A sheet tray for a cable chain stands out in front of a laser cutter's moving beam, on brackets. Each bracket has a back plate on the beam, with one cheek folded forward from its left edge, and needs a second cheek, flush with its right edge, that helps to hold the tray up.

- Back plate: 3 mm sheet, upright, 44 mm wide and 175 mm high. Its front face is the datum; its top edge is level with the tray's underside.
- The tray is flat beneath and reaches 252 mm forward from the datum.
- Load on one cheek: 250 N down at 197 mm forward, when someone leans on the tray.
- The beam speeds up and stops hard, many times a minute, so added mass costs.
- Joints must need no access from above, where the chain lies.
- Annual quantity: 800.

A cheek on edge is stiff in the direction of the load and light. This one is laser-cut from 3 mm DC01, the same thickness as the back plate, so both weld alike. It is welded to the plate and to the tray's underside, then powder-coated with them.

It runs 197 mm forward, about four fifths of the tray's depth. The depth follows the moment: 20 mm at the tip, 45 mm at 57 mm from the plate, then down to the plate's full 175 mm, which gives a long weld against tearing off.

The section at the knee decides. There 250 N at 140 mm makes 35,000 N mm on 3 x 45²/6 = 1010 mm³, or 35 MPa. A full triangle would be stronger near the plate, where strength is not short, and heavier.

The model, in FreeCAD:

```python
"""Tray rib: the bracket's right cheek. Forward is -Y.

x = 0 is the middle of the back plate, y = 0 its rear face on the beam, 3 behind the datum, and z = 0 the tray's underside.
"""

import FreeCAD as App
import Part
from FreeCAD import Vector

HEAVY_SHEET = 3
BEAM_Z = (1005, 1205)
EAR_T = 15
X_TRAY_Z = (1197, 1265)
BRACKET_HALF, BRACKET_H = 22, X_TRAY_Z[0] - BEAM_Z[0] - EAR_T - 2
BRACKET_EDGE = [(-200, -20), (-60, -45), (-25, -BRACKET_H)]

outline = [(-HEAVY_SHEET, 0), (BRACKET_EDGE[0][0], 0), *BRACKET_EDGE, (-HEAVY_SHEET, -BRACKET_H)]
points = [Vector(BRACKET_HALF - HEAVY_SHEET, y, z) for y, z in outline]
profile = Part.Face(Part.makePolygon(points + points[:1]))

result = profile.extrude(Vector(HEAVY_SHEET, 0, 0))
Part.show(result)
```
